- Carries the drive of a floor brush and closes the left end of its tunnel.
- Datum: the brush's axis, at the tunnel's end face; x forward, y up.
- The brush turns at 1,250 rpm with up to 0.25 N m, in a sintered bush of 13 mm outside and 8 mm length. The brush's body begins 7.5 mm inside the tunnel.
- Gears: module 0.8, 24 teeth on the brush, 10 on an idler that turns on a 2.5 × 20 mm pin. The idler's 36-tooth pulley is driven from a 12-tooth one by a belt, 2 mm pitch, 112 mm long. The gears and pulleys need 13 mm of depth.
- Motor: 27.7 mm thick, 10 mm collar, M2.5 holes 16 mm apart. It lies beside the tunnel, whose outer radius is 23.
- The tunnel is part of a deck. A 5 mm flange round its end has pilot holes for 2.2 mm screws at (25.5, −6), (16, 22) and (−19, 23.5).
- Room: 31 mm forward, 35 up, 13 down, 20 outward with a cover. In front it must stay above a 35° slope from (20.6, −15). More than 30 mm behind the axis, the robot's floor lies only 7.8 mm below it.
- 60,000 a year; dust and hair.

All three axes sit in one moulding, so their distances come from one mould. The gear pair needs 0.8 × 34/2 = 13.6 mm. A 112 mm belt on 12 and 36 teeth needs 31 mm. I put the idler up and back from the brush, at (−8.2, 10.9), and the motor level behind it at (−39.2, 10.9), where it clears the tunnel.

The case is an ABS tray, open outward, 13.2 mm deep inside, with a 2 mm floor and 1.6 mm sides. Its inner corners have only 0.7 mm of radius, to clear the gears. The lower front edge follows the 35° slope.

The bush is pressed into a 17 mm boss that reaches 6 mm into the tunnel, which gives it its full length without a deeper case. At the peak the teeth push with 0.25 N m / 9.6 mm = 26 N, so the pin is gripped over 4.5 mm in a boss of its own. Three screws hold the case to the deck, and three posts take the cover.

The model, in build123d:

```python
"""Drive case.

x is forward and y up. The brush's axis is at (24, 19); z runs into the tunnel, whose end face is at z = -75.
"""

from functools import cache
from math import acos, cos, radians, sin, tan
from build123d import *

DRAFT = 0.6
CASE_COVE = 0.7
SMALL_BOSS, SMALL_PILOT, SMALL_CLEAR = 4.4, 1.7, 2.5  # 2.2 mm thread-forming screws
PIN_TIGHT = 2.48
GEAR_PIN = 20
MODULE = 0.8
PINION = 10
BUSH = (10, 13, 8)
ROLLER_Y = 24
ROLLER_Z = 19
ROLLER_GEAR = 24
IDLER_ANGLE = 127
ROLLER_STAGE = MODULE * (PINION + ROLLER_GEAR) / 2
IDLER = (ROLLER_Y + ROLLER_STAGE * cos(radians(IDLER_ANGLE)), ROLLER_Z + ROLLER_STAGE * sin(radians(IDLER_ANGLE)))
ROLLER_MOTOR = (IDLER[0] - 31, IDLER[1])
RS385 = dict(can=27.7, length=38, collar=10, shaft=2.3, holes=16, thread=2.5, pitch=0.45)
DECK_ENDS = (-75, 93.9)
DECK_FOOT = 6
GUARD_FOOT, GUARD_Y, RAMP_FOOT, RAMP = 4, (-12, 53.6), 44.6, 35
DRIVE_SCREWS, DRIVE_COVER_SCREWS = [(49.5, 13), (40, 41), (5, 42.5)], [(-27.8, 30), (47.8, 24), (25, 44.3)]


def poly(*corners):
    """A face through corners (x, y) or (x, y, radius)."""
    points = [Vector(c[0], c[1]) for c in corners]
    runs = []
    for k, c in enumerate(corners):
        p, radius = points[k], c[2] if len(c) > 2 else 0
        if not radius:
            runs.append((p, None, p))
            continue
        a, b = (points[k - 1] - p).normalized(), (points[(k + 1) % len(points)] - p).normalized()
        half = acos(a.dot(b)) / 2
        back = radius / tan(half)
        runs.append((p + a * back, p + (a + b).normalized() * (radius / sin(half) - radius), p + b * back))
    edges = []
    for (start, middle, end), following in zip(runs, runs[1:] + runs[:1]):
        if middle is not None:
            edges.append(Edge.make_three_point_arc(start, middle, end))
        if (following[0] - end).length > 1e-6:
            edges.append(Edge.make_line(end, following[0]))
    face = Face(Wire(edges))
    return face if face.normal_at().Z > 0 else -face


def prism(sketch, z0, z1, draft=DRAFT):
    """The sketch at z0, extruded to z1; it narrows that way by the draft."""
    sketch = sketch if sketch.normal_at().Z > 0 else -sketch
    solid = extrude(sketch, amount=abs(z1 - z0), taper=draft, mode=Mode.PRIVATE, clean=False).solids()[0]
    return Pos(0, 0, z0) * (solid if z1 > z0 else solid.mirror(Plane.XY))


def rod(at, d, z0, z1, draft=0):
    """A round boss or hole of diameter d at z0."""
    base, height = Plane((*at, z0), x_dir=(1, 0, 0), z_dir=(0, 0, z1 - z0)), abs(z1 - z0)
    return Solid.make_cone(d / 2, d / 2 - height * tan(radians(draft)), height, base) if draft else Solid.make_cylinder(d / 2, height, base)


def turned(*corners, at=(0, 0)):
    """A section (r, z) revolved about an upright axis."""
    return Pos(*at) * Rot(0, 0, -90) * revolve(Plane.XZ * poly(*corners), Axis.Z, mode=Mode.PRIVATE).solids()[0]


def crowned(solid, radius):
    """The solid with the edges of its top rounded."""
    return solid.fillet(radius, solid.faces().sort_by(Axis.Z)[-1].edges())


def grow(*solids):
    add(list(solids))


def cut(*solids):
    add(list(solids), mode=Mode.SUBTRACT)


def bush_seat(at, z):
    """A press seat for a sintered bush that starts at z, with a lead-in at each end."""
    r, end = BUSH[1] / 2 - 0.04, z + BUSH[2]
    return turned((0, z), (r + 0.3, z), (r + 0.028, z + 1), (r, z + BUSH[2] / 2), (r + 0.028, end - 1), (r + 0.3, end), (0, end), at=at)


def motor_holes(motor, x=0, y=0):
    return [(x, y + s * motor["holes"] / 2) for s in (1, -1)]


def ramp(y):
    """The height of the 35 degree slope under the case's front, at y forward of the origin."""
    return GUARD_FOOT + (y - RAMP_FOOT) * tan(radians(RAMP))


DRIVE_WALL, DRIVE_RIM, IDLER_FOOT = DECK_ENDS[0] - 2, DECK_ENDS[0] - 15.2, DECK_ENDS[0] - 17.5


def drive_outline(inset):
    i, front = inset, GUARD_Y[1]
    slope = [(RAMP_FOOT + (DECK_FOOT - GUARD_FOOT) / tan(radians(RAMP)) - i / 3, DECK_FOOT + i), (front - i, ramp(front) + i / 2)]
    return poly((-31 + i, 14.5 + i, 11 - i), (-6 + i / 2, 14.5 + i), (-1 + i / 2, DECK_FOOT + i, 2.5 - i), *slope, (front - i, 31 - i / 3, 6 - i), (43 - i / 2, 47.5 - i, 4 - i), (-31 + i, 47.5 - i, 11 - i))


@cache
def make_drive_case():
    with BuildPart() as case:
        face = DECK_ENDS[0]
        grow(prism(drive_outline(0), DRIVE_RIM, face))
        cut(crowned(prism(drive_outline(1.6), DRIVE_RIM, DRIVE_WALL), CASE_COVE))
        grow(rod((ROLLER_Y, ROLLER_Z), 17, face, DRIVE_WALL + BUSH[2], 1), *(rod(p, SMALL_BOSS + 0.1, DRIVE_WALL, DRIVE_RIM, DRAFT) for p in DRIVE_COVER_SCREWS))
        grow(rod(IDLER, 5.6, face, face + 3.8, 1))
        cut(bush_seat((ROLLER_Y, ROLLER_Z), DRIVE_WALL), rod(IDLER, PIN_TIGHT, DRIVE_WALL, IDLER_FOOT + GEAR_PIN), rod(ROLLER_MOTOR, 10.2, DRIVE_WALL, face))
        cut(*(rod(p, 2.9, DRIVE_WALL, face) for p in motor_holes(RS385, *ROLLER_MOTOR)), *(rod(p, SMALL_CLEAR, DRIVE_WALL, face) for p in DRIVE_SCREWS))
        cut(*(rod(p, SMALL_PILOT + 0.06, DRIVE_RIM, DRIVE_RIM + 7, 0.55) for p in DRIVE_COVER_SCREWS))
    return case.part


result = make_drive_case()
```
